This floor of a robot's outer link hangs on the elbow drive and carries a 3 kg tool load 200 mm ahead; positions are x, y in mm from the elbow axis. From below come the drive's 96 mm plate, seated 19 up on eight M4 on an 88 circle, its 60 mm square motor, and a 10 mm stop pin at (62, 0), taking an estimated 3.1 kN; a 3 mm notch in the rear rim, at (−55, 0), marks the elbow's zero over a tick on the link below; at (200, 0) sit a nut of 48 body and 64 flange (six M4 on 56), its cover (four M3 on 64) and a bracket (four M4, two 4 mm dowels on 74), while a 15 mm belt runs 12 above the underside to a pinion at (71, −27). On top stand drive feet, M4, at (52, 11), (50, 45), (112, 53), (43, −42), (102, −52) and (72, −1), harness legs, M4, at (±6, ±44), and a hood, M3, at (163, ±56); 60 a year.

Many bores and threads have to keep their places on one stiff body, and the body is flat enough to come from plate, without a casting pattern. So it is milled from 6061-T6 plate, underside first, then painted.

The body is 29 mm thick, 300 long and 132 wide. A round boss under the nut adds 7 mm for its seat and screws. The drive's 96.04 mm bore, 19 deep, leaves a 10 mm floor for the M4 threads and a 7 mm wall at the rear, 5.5 mm at the zero notch. The stop pin is pressed 17 mm deep, with 9 mm of metal between it and that bore.

The belt runs in a channel with a 4 mm floor, inside the plate's thickness, so it adds no height. Three more pockets with the same floor take out weight.

The model, in build123d:

```python
"""Chassis. x and y are from the elbow axis; z is from the underside of the robot's base, so the plate's underside is at z = 220."""

import math
from functools import cache
from build123d import *

OUTER = 200
CHASSIS_Z = (220, 249)
OUTER_PLAN = [(0, 0, 55), (140, 0, 66), (OUTER, 0, 45)]
HOOD_SIDE_SCREW = (163, 56)
SIZE_17 = dict(flange=79, body=63, output=48, circle=71, bolt=4, out_circle=29, out_bolt=5, out_count=6, wave=40, length=37, adapter=96)
ELBOW_CIRCLE = 88
ELBOW_FACE = 239
MOTOR_WINDOW = (62, 62, 9)
ELBOW_STOP = dict(r=62, overrun=0.5, d=10, length=24, depth=17, buffer=28, screw=8, head=13, spot=15)
PIN_PRESS = 0.02
ELBOW_NOTCH = (3, 8)
NUT_BODY = 48
NUT_CIRCLE = 56
SPLINE_SEAT = 221
NUT_BOSS_Z = 213
BRACKET_R = (33, 41)
COVER_CIRCLE = 64
BRACKET_CIRCLE = 74
ROLL_STAGE = dict(pitch=5, driver=18, driven=36, length=400, width=15, z=232, flange=62, seat=44)
ROLL_ANGLE = 192
LIFT_PILLARS, ROLL_SCREWS = [(52, 11), (50, 45), (112, 53)], [(43, -42), (102, -52), (72, -1)]  # all outside their belts' loops
HARNESS_SCREW = 44
CLEAR = {3: 3.4, 4: 4.5, 5: 5.5, 6: 6.6, 8: 9}
PITCH = {3: 0.5, 4: 0.7, 5: 0.8, 6: 1, 8: 1.25, 10: 1.5, 12: 1.75}
ORIGIN = [(0, 0)]
CUT = Mode.SUBTRACT


def polar(r, angle, centre=(0, 0)):
    return centre[0] + r * math.cos(math.radians(angle)), centre[1] + r * math.sin(math.radians(angle))


def circle_of(d, count, start=0, centre=(0, 0)):
    return [polar(d / 2, start + 360 * k / count, centre) for k in range(count)]


def centres(stage):
    """The distance between the pulleys that a belt of the stage's length gives."""
    a, b = (stage["pitch"] * stage[k] / math.pi for k in ("driver", "driven"))
    free = stage["length"] - math.pi * (a + b) / 2
    return (free + math.sqrt(free**2 - 2 * (b - a) ** 2)) / 4


QUILL = (OUTER, 0)
ROLL_AT = polar(centres(ROLL_STAGE), ROLL_ANGLE, QUILL)
NUT_BOLTS, COVER_BOLTS = circle_of(NUT_CIRCLE, 6), [polar(COVER_CIRCLE / 2, a) for a in (-150, -30, 30, 150)]
BRACKET_BOLTS = [polar(BRACKET_CIRCLE / 2, a) for a in (-90, -45, 45, 90)]
BRACKET_DOWELS = [polar(BRACKET_CIRCLE / 2, a) for a in (-68, 68)]
ELBOW_BOLTS = circle_of(ELBOW_CIRCLE, 8, 22.5)
HOOD_SIDE_SCREWS = [(HOOD_SIDE_SCREW[0], s * HOOD_SIDE_SCREW[1]) for s in (-1, 1)]
HARNESS_SCREWS = [(x, s * HARNESS_SCREW) for x in (-6, 6) for s in (-1, 1)]


def moved(points, by):
    return [(x + by[0], y + by[1]) for x, y in points]


def outline(corners):
    """A closed outline through (x, y), or (x, y, radius) where the corner is round."""
    with BuildSketch() as sketch:
        with BuildLine():
            ends = []
            for before, here, after in zip([corners[-1], *corners], corners, [*corners[1:], corners[0]]):
                p, r = Vector(here[:2]), here[2] if len(here) > 2 else 0
                a, b = (Vector(before[:2]) - p).normalized(), (Vector(after[:2]) - p).normalized()
                half = math.radians(a.get_angle(b)) / 2
                back = r / math.tan(half)
                ends.append((p + a * back, p + b * back))
                if r:
                    ThreePointArc(p + a * back, p + (a + b).normalized() * (r / math.sin(half) - r), p + b * back)
            for (_, start), (end, _) in zip(ends, [*ends[1:], ends[0]]):
                if (end - start).length > 1e-6:
                    Line(start, end)
        make_face()
    face = sketch.sketch.face()
    return face if face.normal_at().Z > 0 else -face


def hull(circles, grow=0):
    """The outline that a band takes round circles (x, y, r), listed anticlockwise."""
    circles = [(x, y, r + grow) for x, y, r in circles]
    pairs = list(zip(circles, [*circles[1:], circles[0]]))
    normals = [math.degrees(math.atan2(b[1] - a[1], b[0] - a[0]) - math.acos((a[2] - b[2]) / math.dist(a[:2], b[:2]))) for a, b in pairs]
    with BuildSketch() as sketch:
        with BuildLine():
            for (a, b), before, normal in zip(pairs, [normals[-1], *normals], normals):
                ThreePointArc(*(polar(a[2], before + (normal - before) % 360 * k / 2, a) for k in range(3)))
                Line(polar(a[2], normal, a), polar(b[2], normal, b))
        make_face()
    return sketch.sketch.face()


def pear(plan, grow=0):
    """The outline round a rear, a middle and a front circle on one line."""
    return hull([*plan, plan[1]], grow)


def oblong(x0, x1, y0, y1, r=0):
    return outline([(x0, y0, r), (x1, y0, r), (x1, y1, r), (x0, y1, r)])


def centred(w, h, r=0, at=(0, 0)):
    return oblong(at[0] - w / 2, at[0] + w / 2, at[1] - h / 2, at[1] + h / 2, r)


def prism(face, z0, z1, mode=Mode.ADD, on=Plane.XY, taper=0):
    return extrude(on.offset(z0) * face, abs(z1 - z0), dir=on.z_dir * math.copysign(1, z1 - z0), taper=taper, mode=mode)


def boss(d, z0, z1, at=ORIGIN, on=Plane.XY, mode=Mode.ADD):
    with Locations(*(on.location * Pos(x, y, (z0 + z1) / 2) for x, y in at)):
        Cylinder(d / 2, abs(z1 - z0), mode=mode)


def holes(d, z0, z1, at=ORIGIN, on=Plane.XY):
    boss(d, z0, z1, at, on, CUT)


def tapped(d, face, end, at=ORIGIN, on=Plane.XY):
    """Blind threads from a face, with the tap drill's hole three pitches deeper."""
    holes(d, face, end, at, on)
    holes(d - PITCH[d], face, end + math.copysign(3 * PITCH[d], end - face), at, on)


def reamed(d, face, end, at):
    """Blind dowel holes, with the drill's hole a little deeper."""
    holes(d, face, end, at)
    holes(round(d) - 0.2, face, end + math.copysign(0.6, end - face), at)


def lead_in(d, z, way, size=0.5, at=ORIGIN):
    """Chamfers the mouth of a bore at z that opens up (1) or down (-1)."""
    with Locations(*(Pos(x, y, z - way * size / 2) * Rot(90 - 90 * way, 0, 0) for x, y in at)):
        Cone(d / 2, d / 2 + size, size, mode=CUT)


def rim(part, end):
    """The outer edges of a part's lowest (0) or highest (-1) flat face."""
    return part.faces().filter_by(Plane.XY).sort_by(Axis.Z)[end].outer_wire().edges()


NUT_BOSS, CHASSIS_FLOOR, CHASSIS_REAR = 83.5, 4, [(-OUTER_PLAN[0][2], 0)]
CHASSIS_POCKETS = [  # the belt channel, and pockets that lighten it
    [(*ROLL_AT, 19), (*QUILL, 32)],
    [(72, 16, 9), (108, 22, 8), (104, 38, 8), (70, 44, 10)],
    [(128, 26, 7), (150, 33, 7), (144, 48, 8), (128, 48, 7)],
    [(120, -53, 6.5), (146, -52, 7)],
]


@cache
def make_chassis():
    z0, z1 = CHASSIS_Z
    with BuildPart() as chassis:
        prism(pear(OUTER_PLAN), z0, z1)
        fillet(rim(chassis, 0), 3)
        boss(NUT_BOSS, NUT_BOSS_Z, z0, [QUILL])
        # Elbow drive, from below
        holes(SIZE_17["adapter"] + 0.04, z0, ELBOW_FACE)
        lead_in(SIZE_17["adapter"] + 0.04, z0, -1)
        prism(centred(*MOTOR_WINDOW), ELBOW_FACE - 0.5, z1, CUT)
        holes(4, ELBOW_FACE, z1, ELBOW_BOLTS + HARNESS_SCREWS)
        reamed(ELBOW_STOP["d"] - PIN_PRESS, z0, z0 + ELBOW_STOP["depth"], [(ELBOW_STOP["r"], 0)])
        holes(ELBOW_NOTCH[0], z0, z0 + ELBOW_NOTCH[1], CHASSIS_REAR)
        for circles in CHASSIS_POCKETS:
            prism(hull(circles), z0 + CHASSIS_FLOOR, z1, CUT)
        # Spline nut, its cover and the screw nut's bracket
        holes(2 * BRACKET_R[0], SPLINE_SEAT, z1, [QUILL])
        holes(NUT_BODY + 0.02, NUT_BOSS_Z, z1, [QUILL])
        lead_in(NUT_BODY + 0.02, SPLINE_SEAT, 1, at=[QUILL])
        holes(4, NUT_BOSS_Z, SPLINE_SEAT, moved(NUT_BOLTS, QUILL))
        tapped(3, NUT_BOSS_Z, NUT_BOSS_Z + 5.5, moved(COVER_BOLTS, QUILL))
        holes(CLEAR[4], NUT_BOSS_Z, z1, moved(BRACKET_BOLTS, QUILL))
        holes(7.5, NUT_BOSS_Z, z0, moved(BRACKET_BOLTS, QUILL))
        reamed(4, z1, z1 - 6, moved(BRACKET_DOWELS, QUILL))
        tapped(4, z1, z1 - 13, LIFT_PILLARS + ROLL_SCREWS)
        tapped(3, z1, z1 - 9, HOOD_SIDE_SCREWS)
    return chassis.part


result = make_chassis()
```
